- Carries one pole's live blades through an earthed, turning cradle and insulates them from it.
- Datum: the bushing's middle, on its axis.
- Blades: two copper bars along the axis, with corners 27 mm from it. A sprung finger on them touches the bore.
- Cradle: outer faces 34 mm either side of the middle, with 79 mm openings. Silicone rings, 3 mm thick, sit between these and a 74 mm neck. Above and below, its 4 mm sheet lies 50 to 54 mm from the axis, with 16.8 mm holes. Another finger touches the neck.
- End caps: 80 mm across with two upright flats 74 apart, left and right of the axis, seated 138 mm from the middle.
- Room: 57 mm radius, 165 mm each way.
- Drive: 160 Nm over three poles, 53 Nm each.
- 6.9 kV to earth, 75 kV impulse; dry room.
- Resin moulds reach 400 mm; 3,000 a year.

The tight spot is the neck, where live copper and earthed steel are closest. The bore there is 58 mm, so air gaps of 2 mm remain at the blade corners, and the resin is 8 mm thick. Resin counts as a quarter of its thickness, so the air would see 6.9 / (2 + 2) = 1.7 kV/mm, or 2.4 at the peak, close to breakdown at 3. Bore and neck are therefore coated semiconducting, and the fingers tie them to blades and cradle. The resin then carries it all, at about 0.9 kV/mm.

It is cast in epoxy by pressure gelation, 320 mm long. The bore widens by 1 degree from the middle to each end, so two cores pull out.

Two pegs enter the cradle's holes and take the drive: 53 / 0.104 = 510 N each, or 14 MPa at the root.

Eight ribs a side, 110 mm across, turn each 16 mm of length into 26 mm of surface. Flats in the end pockets keep the caps from turning.

The model, in FreeCAD:

```python
"""Bushing. Bore and neck are coated as screens, one live and one earthed, so that the field lies in the resin and not in air.
Drawn from its middle, with its axis along z; x is up as installed."""

import math
import FreeCAD as App
import Part
from FreeCAD import Vector

DRAFT = 1
FRAME_X = 35
RIB_R = 55
BUSHING_L, BUSHING_RIBS = 320, (40, 8, 16, 46, 4, 3)
NECK_D, NECK_R, SHOULDER_X, PEG_D, BUSHING_BORE = 74, 2, FRAME_X + 0.3, 16, 58
CAP_D = 80
CAP_FLATS = 74
CAP_X = 138
CRADLE_Z = 54
SIDES = (-1, 1)


def spoke(r, angle):
    return Vector(r * math.cos(math.radians(angle)), 0, r * math.sin(math.radians(angle)))


def line(a, b):
    return Part.LineSegment(a, b).toShape()


def arc(centre, r, start, end):
    return Part.Arc(*[centre + spoke(r, a) for a in (start, (start + end) / 2, end)]).toShape()


def ribs(first, count, pitch, core, crest, root):
    """Half section of a row of round ribs."""
    rise = RIB_R - crest - core - root
    flank = 90 - math.degrees(math.acos((crest + root) / math.hypot(pitch / 2, rise)) - math.atan2(rise, pitch / 2))
    # the shoulder cuts the lower flank of the first rib
    a = math.radians(flank)
    x = RIB_R - crest + (crest - (first - SHOULDER_X) * math.sin(a)) / math.cos(a)
    start = Vector(x, 0, SHOULDER_X)
    edges = []
    for k in range(count):
        z = first + k * pitch
        top = Vector(RIB_R - crest, 0, z)
        edges.append(line(start, top + spoke(crest, -flank)))
        if k == count - 1:  # the last rib runs into the collar
            edges.append(arc(top, crest, -flank, 0))
        else:
            foot = Vector(core + root, 0, z + pitch / 2)
            start = foot - spoke(root, -flank)
            edges += [
                arc(top, crest, -flank, flank),
                line(top + spoke(crest, flank), foot - spoke(root, flank)),
                Part.Arc(foot - spoke(root, flank), foot - spoke(root, 0), start).toShape(),
            ]
    return edges


def cap_outline(grow, z):  # two flats key the cap in the bushing
    r = CAP_D / 2 + grow
    y = CAP_FLATS / 2 + grow
    x = math.sqrt(r**2 - y**2)
    return Part.Wire([
        Part.Arc(Vector(x, -y, z), Vector(r, 0, z), Vector(x, y, z)).toShape(),
        line(Vector(x, y, z), Vector(-x, y, z)),
        Part.Arc(Vector(-x, y, z), Vector(-r, 0, z), Vector(-x, -y, z)).toShape(),
        line(Vector(-x, -y, z), Vector(x, -y, z)),
    ])


first, count, pitch, *_ = BUSHING_RIBS
collar = first + (count - 1) * pitch
end = BUSHING_L / 2
neck = NECK_D / 2
origin, axis = Vector(0, 0, 0), Vector(0, 0, 1)

row = ribs(*BUSHING_RIBS)
half = [
    arc(Vector(neck + NECK_R, 0, SHOULDER_X - NECK_R), NECK_R, 180, 90),
    line(Vector(neck + NECK_R, 0, SHOULDER_X), row[0].Vertexes[0].Point),
    *row,
    line(Vector(RIB_R, 0, collar), Vector(RIB_R, 0, end - 1.5)),
    arc(Vector(RIB_R - 1.5, 0, end - 1.5), 1.5, 0, 90),
    line(Vector(RIB_R - 1.5, 0, end), Vector(0, 0, end)),
]
outline = Part.Wire([
    line(Vector(neck, 0, NECK_R - SHOULDER_X), Vector(neck, 0, SHOULDER_X - NECK_R)),
    *half,
    line(Vector(0, 0, end), Vector(0, 0, -end)),
    *[e.mirror(origin, axis) for e in reversed(half)],
])
bushing = Part.Face(outline).revolve(origin, axis, 360)

slope = math.tan(math.radians(DRAFT))
bore = Part.makeCone(BUSHING_BORE / 2, BUSHING_BORE / 2 + CAP_X * slope, CAP_X)
seat = Part.makeLoft([cap_outline(0, CAP_X), cap_outline((end - CAP_X) * slope, end)], True, True)
for hollow in (bore, seat):
    bushing = bushing.cut(hollow).cut(hollow.mirror(origin, axis))

for s in SIDES:  # pegs
    peg = Part.makeCone(PEG_D / 2, PEG_D / 2 + 1, CRADLE_Z - NECK_D / 2 + 2, Vector(s * CRADLE_Z, 0, 0), Vector(-s, 0, 0))
    bushing = bushing.fuse(peg)

result = bushing
Part.show(result)
```
